Two columns, 865 mm apart, hold up the beam on which a pick-and-place head runs. Each stands between a steel foot plate and a steel cap plate whose facing sides are 700 mm apart. The foot's screw heads leave a clear square of 79 mm round the column's axis. Beam and head hang forward of the axis and put up to 40 N m on one column. When the head brakes, each column takes 50 N sideways at its top. Beam and head together weigh about 28 kg, and the head places film to about a tenth of a millimetre. The room is dry; 40 columns are needed a year.

Strength is no issue here; movement at the top is. I take 60 mm square steel tube with a 5 mm wall, which leaves almost 10 mm to the screw heads on each side. Its second moment is 541,000 mm⁴. Under 50 N the top moves 50 x 700³ / (3 x 210,000 x 541,000) = 0.05 mm; a 3 mm wall would give 0.07. The 40 N m leans it forward by 0.09 mm. This changes as the head runs along the beam, but repeats at each place, so it can be taught out.

With both columns as plain cantilevers, 28 kg on top swings at about 42 Hz, so the shake after braking should die quickly.

The tube is sawn to 700 mm and welded to foot and cap. A 6.6 mm hole halfway up vents the closed inside during welding. The plates can be faced afterwards, so the saw cut need not set the height.

The part in CadQuery (millimetres):

```python
"""Column."""

import cadquery as cq

CLEARANCE = {3: 3.4, 4: 4.5, 5: 5.5, 6: 6.6, 8: 9, 10: 11, 16: 17.5}
FRAME_Z = (100, 725)
PAD_T = 10.5
TABLE_T = 14.5
TABLE_Z = FRAME_Z[1] + PAD_T + TABLE_T
POST = 60
POST_WALL = 5
END_PLATE_T = 14
GANTRY_Z = (1478, 1512)
COLUMN_CAP_Z = (GANTRY_Z[0] - END_PLATE_T, GANTRY_Z[0])

size = POST
wall = POST_WALL
z0 = 0
z1 = COLUMN_CAP_Z[0] - TABLE_Z - END_PLATE_T

tube = (
    cq.Workplane("XY", origin=(0, 0, z0))
    .rect(size, size)
    .extrude(z1 - z0)
    .edges("|Z")
    .fillet(wall)
)
bore = (
    cq.Workplane("XY", origin=(0, 0, z0))
    .rect(size - 2 * wall, size - 2 * wall)
    .extrude(z1 - z0)
)
vent = (
    cq.Workplane("XZ", origin=(0, size / 2, (z0 + z1) / 2))
    .circle(CLEARANCE[6] / 2)
    .extrude(wall)
)  # lets the welding gas out

result = tube.cut(bore).cut(vent)
```
